A track roller, 5 mm in the bore and 8 mm wide, has to be moved up to 0.4 mm toward its rail until all play is gone, and then stay there; this pin carries it. The pin enters an aluminium block from below, through a 10.4 mm recess 3 mm deep, and its 8 mm hole runs 9.3 mm on from that seat. The roller's lower face lies 12 mm above the seat, an M4 nut holds the roller from above, and an M4 set screw can press on the pin from the side 4.5 mm above the seat. The roller brings 250 N sideways at its mid-height and 110 N upward at a radius of 7.5 mm. Needed: 800 a year.

Turning the pin should move the roller, so the journal stands 0.4 mm off the body's axis. I turn both on two centres from heat-treated 42CrMo4 and grind them. The body is 7.97 mm, a sliding fit in the hole, and the journal 4.995 mm.

The journal's root, 4.6 mm in its grinding undercut, is the weak section. It sees 250 × 4 + 110 × 7.5 = 1,825 Nmm, or about 190 MPa, which suits this steel.

A 10 mm head, 2.5 mm high, takes the seat and stays 0.5 mm inside the recess. A 4 mm hexagon in it takes the key from below. The set screw bears on the plain body, so any angle can be locked. Above the journal a 3 mm relief ends 0.2 mm below the roller's upper face, so the nut clamps the roller and not the end of the thread.

The part in build123d (millimetres):

```python
"""Eccentric pin."""

import math
from build123d import *

AXIS_Z = 19  # the roller's mid-height, from the block's underside
LEAD_IN = 0.3  # chamfer of the head and the journal
ROLLER_BORE = 5
ROLLER_W = 8
ROLLER_Z = AXIS_Z - ROLLER_W / 2
PIN_D, PIN_HEAD_D, PIN_HEAD_H, PIN_SEAT_Z = 8, 10, 2.5, 3
PIN_STEP_D = 7
PIN_STEP_H = 1
PIN_PLAY = 0.03
JOURNAL_PLAY = 0.005
PIN_JOURNAL_L, PIN_RELIEF_D, PIN_RELIEF_L, PIN_THREAD_L = 6.3, 3, 1.5, 4.5
PIN_SHOULDER = ROLLER_Z - PIN_SEAT_Z  # heights along a pin, from the seat of its head
PIN_STEP, PIN_RELIEF = PIN_SHOULDER - PIN_STEP_H, PIN_SHOULDER + PIN_JOURNAL_L
PIN_TIP = PIN_RELIEF + PIN_RELIEF_L + PIN_THREAD_L
UNDERCUT, UNDERCUT_W = 0.2, 0.9  # where the grinding wheel runs out
PIN_KEY, PIN_KEY_DEPTH = 4, 3
ECCENTRIC = 0.4


def turned(*points):
    """A solid of revolution about Z through (radius, z) points."""
    with BuildPart() as body:
        with BuildSketch(Plane.XZ):
            Polygon(*points, align=None)
        revolve(axis=Axis.Z)
    return body.part


def hole(*steps, point=False, lead=LEAD_IN):
    """The room of a stepped hole, down from z = 0: (diameter, depth) for each step, with a lead-in and perhaps a drill point."""
    points, top = [(0, 0), (steps[0][0] / 2 + lead, 0)], lead
    for d, depth in steps:
        points += [(d / 2, -top), (d / 2, -depth)]
        top = depth
    points.append((0, -top - point * d / 2 / math.tan(math.radians(59))))
    return turned(*dict.fromkeys(points))


def sink(tool, normal, *places):
    """Cuts a hole at each place on a face whose outward normal is given."""
    with Locations(*[Plane(place, z_dir=normal) for place in places]):
        add(tool, mode=Mode.SUBTRACT)


NZ = (0, 0, -1)
body_d = PIN_D - PIN_PLAY
offset_x = ECCENTRIC

r, journal, thread = body_d / 2, (ROLLER_BORE - JOURNAL_PLAY) / 2, PIN_RELIEF + PIN_RELIEF_L
with BuildPart() as pin:
    add(turned((0, -PIN_HEAD_H), (PIN_HEAD_D / 2 - LEAD_IN, -PIN_HEAD_H), (PIN_HEAD_D / 2, LEAD_IN - PIN_HEAD_H), (PIN_HEAD_D / 2, 0),
               (r - UNDERCUT, 0), (r - UNDERCUT, UNDERCUT_W), (r, UNDERCUT_W), (r, PIN_STEP - 0.5), (r - 0.1, PIN_STEP), (0, PIN_STEP)))
    with Locations((offset_x, 0, 0)):
        add(turned((0, PIN_STEP), (PIN_STEP_D / 2, PIN_STEP), (PIN_STEP_D / 2, PIN_SHOULDER),
                   (journal - UNDERCUT, PIN_SHOULDER), (journal - UNDERCUT, PIN_SHOULDER + UNDERCUT_W), (journal, PIN_SHOULDER + UNDERCUT_W),
                   (journal, PIN_RELIEF - LEAD_IN), (journal - LEAD_IN, PIN_RELIEF), (PIN_RELIEF_D / 2, PIN_RELIEF), (PIN_RELIEF_D / 2, thread),
                   (2, thread), (2, PIN_TIP - 0.5), (1.5, PIN_TIP), (0, PIN_TIP)))
    if offset_x:  # ISO 2936 key of 4 mm
        with BuildSketch(Plane.XY.offset(-PIN_HEAD_H)):
            RegularPolygon(PIN_KEY / 2, 6, major_radius=False)
        extrude(amount=PIN_KEY_DEPTH, mode=Mode.SUBTRACT)
        sink(hole((PIN_KEY, PIN_KEY_DEPTH + 1), point=True, lead=0), NZ, (0, 0, -PIN_HEAD_H))

result = pin.part
```
